Design the body of a servo motor, 5,000 a year. It holds the stator core, joins the two end shields and carries off about 190 W from the copper, and the iron's loss, part to still air and part through the front shield. Measure from its front end.

- Core: 160.25 mm across, 120 long, from 26 to 146. It must stay put at 67 N m, from -20 to 100 °C, and goes in from the front.
- Shields: faces 204 apart, spigots 161 h7 and 7 long, eight M8 screws each on a 185 circle, 14 degrees either side of the diagonals, reaching up to 16 in.
- Four M12 bolts with 24 mm washers lie on the diagonals of a 200 circle and are reached from behind.
- On top, centred at 176: a 35 mm square connector pad that needs bare metal 88 above the axis, ringed by a 44 mm gasket at 88.5; four M4 screws, 26 apart across the axis and 12 along it. An M4 earth screw at 165.5 and a 14 mm grommet at 179.

Stay within 180 mm square.

Long, constant in section and finned: that is an extrusion, in 6063-T6, sawn, bored and coated. It is 177 mm across the flats. Four corner channels down to a 171 mm barrel leave the M12 washers 2.5 mm clear. The left and right sides have eleven grooves each, 4.8 wide at 7 mm pitch, for cooling surface. The M8 core holes are drawn with the section and only need tapping, 20 deep.

The core seat is bored to 160, so the core is shrunk in 0.25 tight; about 0.1 is left at 100 °C. The wall under the grooves is 5.5 mm. Behind the core the bore stays at 158, which makes a 1 mm shoulder at 146. The last 20 mm of the seat are cut from the rear, at 160.04.

Both 161 mm registers are 8 deep and are finished after the core is in, since the shrink pulls the body oval. The top is milled 0.5 deep after coating, which gives pad and earth lug bare metal inside the gasket.

The part in CadQuery (millimetres):

```python
"""Housing. Its front end is at z = 18, so z is 18 more than the brief's measures; z runs to the rear and y is up."""

import cadquery as cq
from math import cos, hypot, radians, sin, sqrt

LEAD_IN = 0.5
TAP_DRILL = {3: 2.5, 4: 3.3, 8: 6.8, 12: 10.2}
FLANGE_T = 18
BODY_SCREW_PCD = 185
BODY_SCREW_SPREAD = 14  # degrees each side of the diagonals
REGISTER_D = 161  # where the shields centre in the housing
SPIGOT_L = 7
BODY, BODY_L = 177, 204
BLOCK_W, BLOCK_R = 111, 1  # each side, between the corner channels
BARREL_D = 171
GROOVES, GROOVE_PITCH, GROOVE_W = 11, 7, 4.8
FIN_R = 0.6
TOP_GROOVES = ((44, 2.5, 1.5), (31, 5, 3))  # from the middle, width, depth
FLUTE_PITCH, FLUTE_W, FLUTE_DEPTH = 2, 1.2, 0.4
SIDE_FLUTES, CHANNEL_FLUTES = 8, 10
EXTRUDED_BORE = 158
SEAT_L, SEAT_END_D = 126, 160.04  # where the boring bar doesn't reach, the stator's seat is cut from the rear, a little wider
REGISTER_L = SPIGOT_L + 1
BODY_THREAD = 20
REAR_Z = FLANGE_T + BODY_L
PEDESTAL_R = 5
PEDESTAL_Z = 194
PEDESTAL_PAD = 35
PEDESTAL_SCREWS = (26, 12)
LEAD_HOLE_D = 14
LEAD_HOLE_AT = 3
PAD_SEAT, PAD_SEAT_DEPTH = PEDESTAL_PAD + 0.2, 0.5  # bare metal inside the gasket: it locates and earths the pedestal
EARTH_AT = -10.5  # the lug lies on the same bare seat
STATOR_D = 160
STACK, STACK_Z = 120, 44
STACK_END_Z = STACK_Z + STACK


def polar(r, angle):
    return (r * cos(radians(angle)), r * sin(radians(angle)))


def square(side, other=None):
    return [(i * side / 2, j * (other or side) / 2) for i, j in ((1, 1), (-1, 1), (-1, -1), (1, -1))]


BODY_SCREWS = [polar(BODY_SCREW_PCD / 2, corner + side * BODY_SCREW_SPREAD) for corner in (45, 135, 225, 315) for side in (-1, 1)]


def outline(points):
    """A closed wire through the points; a third number rounds that corner."""
    face = cq.Face.makeFromWires(cq.Wire.makePolygon([cq.Vector(*p[:2]) for p in points], close=True))
    for radius in sorted({p[2] for p in points if len(p) == 3}):
        corners = [p[:2] for p in points if p[2:] == (radius,)]
        face = face.fillet2D(radius, [v for v in face.Vertices() if any(hypot(v.X - x, v.Y - y) < 0.001 for x, y in corners)])
    return face.outerWire()


def flutes(corner, count, along, into):
    """Points of a row of fine vee flutes that starts at a block's corner."""
    start, along, into = cq.Vector(*corner), cq.Vector(*along), cq.Vector(*into)
    return [(start + along * (k * FLUTE_PITCH + side * FLUTE_W / 2) + into * (0 if side else FLUTE_DEPTH)).toTuple()[:2] for k in range(1, count + 1) for side in (-1, 0, 1)]


def housing_rim():
    flat, block = BODY / 2, BLOCK_W / 2
    side, top = (flat, block), (block, flat)
    rim = [(block, GROOVE_W / 2)]
    for k in range(1, GROOVES // 2 + 1):
        low, high = (k - 1) * GROOVE_PITCH + GROOVE_W / 2, k * GROOVE_PITCH - GROOVE_W / 2
        rim += [(flat, low, FIN_R), (flat, high, FIN_R), (block, high), (block, high + GROOVE_W)]
    rim += [(flat, rim[-1][1], FIN_R), *flutes(side, SIDE_FLUTES, (0, -1), (-1, 0))[::-1], (*side, BLOCK_R), *flutes(side, CHANNEL_FLUTES, (-1, 0), (0, -1)), (block, block),
            *flutes(top, CHANNEL_FLUTES, (0, -1), (-1, 0))[::-1], (*top, BLOCK_R)]
    for at, width, depth in TOP_GROOVES:
        rim += [(at + width / 2, flat, FIN_R), (at + width / 2, flat - depth, FIN_R), (at - width / 2, flat - depth, FIN_R), (at - width / 2, flat, FIN_R)]
    # the four quarters, counterclockwise
    return outline([(i * x, j * y, *r) for i, j in ((1, 1), (-1, 1), (-1, -1), (1, -1)) for x, y, *r in rim[:: i * j]])


def register(end, way):
    return [(REGISTER_D / 2 + LEAD_IN, end), (REGISTER_D / 2, end + way * 2 * LEAD_IN), (REGISTER_D / 2, end + way * REGISTER_L)]


HOUSING_FRONT_BORE = [*register(FLANGE_T, 1), (STATOR_D / 2, FLANGE_T + REGISTER_L + 2), (STATOR_D / 2, FLANGE_T + SEAT_L)]
HOUSING_REAR_BORE = [*register(REAR_Z, -1), (EXTRUDED_BORE / 2, REAR_Z - REGISTER_L)]
HOUSING_TOP = cq.Plane(origin=(0, BODY / 2, PEDESTAL_Z), xDir=(-1, 0, 0), normal=(0, 1, 0))  # its y runs to the rear
HOUSING_TOP_TAPS = [*square(*PEDESTAL_SCREWS), (0, EARTH_AT)]
HOUSING_TOP_WALL = BODY / 2 - sqrt(EXTRUDED_BORE**2 / 4 - (PEDESTAL_SCREWS[0] / 2 + 2) ** 2)

# the extrusion
housing = (
    cq.Workplane("XY")
    .newObject([housing_rim()])
    .toPending()
    .extrude(BODY_L)
    .union(cq.Workplane("XY").circle(BARREL_D / 2).extrude(BODY_L))
    .cut(cq.Workplane("XY").circle(EXTRUDED_BORE / 2).extrude(BODY_L))
    .cut(cq.Workplane("XY").pushPoints(BODY_SCREWS).circle(TAP_DRILL[8] / 2).extrude(BODY_L))
    .translate((0, 0, FLANGE_T))
)

# registers, and the stator's seat with its shoulder
front_bore = [(0, FLANGE_T), *HOUSING_FRONT_BORE, (SEAT_END_D / 2, FLANGE_T + SEAT_L), (SEAT_END_D / 2, STACK_END_Z), (0, STACK_END_Z)]
rear_bore = [(0, REAR_Z), *HOUSING_REAR_BORE, (0, REAR_Z - REGISTER_L)]
for bore in (front_bore, rear_bore):
    housing = housing.cut(cq.Workplane("XZ").polyline(bore).close().revolve(360, (0, 0), (0, 1)))

for end, depth in ((FLANGE_T, BODY_THREAD), (REAR_Z, -BODY_THREAD)):
    housing = housing.cut(cq.Workplane("XY", origin=(0, 0, end)).pushPoints(BODY_SCREWS).circle(8 / 2).extrude(depth))

housing = (
    housing.cut(cq.Workplane(HOUSING_TOP).pushPoints(HOUSING_TOP_TAPS).circle(4 / 2).extrude(-(HOUSING_TOP_WALL + 1)))
    .cut(cq.Workplane(HOUSING_TOP).center(0, LEAD_HOLE_AT).circle(LEAD_HOLE_D / 2).extrude(-(HOUSING_TOP_WALL + 1)))
    .cut(cq.Workplane(HOUSING_TOP).rect(PAD_SEAT, PAD_SEAT).extrude(-PAD_SEAT_DEPTH).edges("|Y").fillet(PEDESTAL_R))
)

result = housing
```
